Two distance sensors watch for stair edges ahead of a guide robot. This part holds both under a shelf and fixes where they look. Datum: the shelf's underside, the robot's middle, and the drive axle.

- Shelf: 6 mm aluminium, underside 440 mm above the floor, front edge 160 mm ahead of the axle, with M4 threads 70 mm either side of the middle and 152 mm ahead.
- Sensor cases: 20 by 20 by 36 mm, 15 g each, with two M3 threads in each side, 14 and 28 mm behind the lens face.
- Lens faces: 93 mm either side of the middle, 228 mm ahead, 102 mm below the shelf, looking forward and 30 degrees down.
- A ceiling lies 107 mm below the shelf; the sensors look through openings in it.
- The aim must survive knocks and vibration without adjustment.
- One per robot, 100 a year.

Aim is what counts here. The lenses are 338 mm above the floor, and at 30 degrees one degree of error moves the spot they watch by 338 / sin² 30° × 0.0175 = 24 mm. So one piece carries both sensors, and its holes set the angle, not its bends.

It is a channel of 2 mm 5052, laser cut and folded twice. The web screws up under the shelf's front edge. The two legs slant forward and down, and each lies against the outer side of a sensor case. Two 3.4 mm holes per leg, 14 mm apart along the line of sight, fix the 30 degrees as they are cut, to within the 1.6 degrees that the play round the M3 screws allows. A fold that is a little off turns the sensor sideways but hardly changes its dip.

The legs end 104 mm below the shelf, 3 mm clear of the ceiling. With 15 g on each, 2 mm is ample, and 5052 folds without cracking at an inside radius of one thickness.

CAD program (CadQuery, mm):

```python
"""Sensor hanger. It hangs under the shelf and holds the two floor sensors, which look forward and down through openings in the ceiling below.
The front is -Y. SHELF_Z, FLOOR_LENS and HANGER_LEG count heights from the floor; the finished solid's zero is the shelf's underside."""

import math

import cadquery as cq

SIDES = (-1, 1)
CLEAR = {2.5: 2.9, 3: 3.4, 4: 4.5, 5: 5.5, 6: 6.6, 8: 9}
SHEET = 2
SHELF_Z = 440
FLOOR_LENS, FLOOR_DIP, FLOOR_SENSOR, FLOOR_SCREW_AT = (93, -228, 338), 30, (20, 20, 36), (14, 28)  # they see the floor 585 ahead of the lenses
HANGER_LEG = [(-144, 441, 0), (-144, 415, 20), (-200, 336, 6), (-226, 336, 3), (-226, 352, 6), (-184, 415, 20), (-184, 441, 0)]  # y, z, corner radius
HANGER_SCREW = (70, -152)
FAR = 700  # well past the part on every side

DIP = math.radians(FLOOR_DIP)
FLOOR_SCREWS = [
    (FLOOR_LENS[1] + depth * math.cos(DIP), FLOOR_LENS[2] - SHELF_Z + depth * math.sin(DIP))
    for depth in FLOOR_SCREW_AT
]  # y, z
HANGER_SCREWS = [(side * HANGER_SCREW[0], HANGER_SCREW[1]) for side in SIDES]

HANGER_X = FLOOR_LENS[0] + (FLOOR_SENSOR[0] + SHEET) / 2


def block(width, top, radius):
    """A long block from z = -120 up to top, with its two upper edges rounded."""
    return (
        cq.Workplane("XY", origin=(0, HANGER_SCREW[1], -120))
        .box(width, 200, top + 120, centered=(True, True, False))
        .edges("|Y and >Z")
        .fillet(radius)
    )


# The folded sheet; the inside radius is one thickness
channel = block(2 * HANGER_X + SHEET, 0, 2 * SHEET).cut(block(2 * HANGER_X - SHEET, -SHEET, SHEET))

# The outline seen from the side
leg = (
    cq.Workplane("YZ")
    .polyline([(y, z - SHELF_Z) for y, z, _ in HANGER_LEG])
    .close()
    .extrude(FAR, both=True)
)
for y, z, radius in HANGER_LEG:
    if radius:
        leg = leg.edges(cq.selectors.NearestToPointSelector((0, y, z - SHELF_Z))).fillet(radius)

hanger_holes = cq.Workplane("XY").pushPoints(HANGER_SCREWS).circle(CLEAR[4] / 2).extrude(FAR, both=True)
floor_holes = cq.Workplane("YZ").pushPoints(FLOOR_SCREWS).circle(CLEAR[3] / 2).extrude(FAR, both=True)

result = channel.intersect(leg).cut(hanger_holes).cut(floor_holes)
```
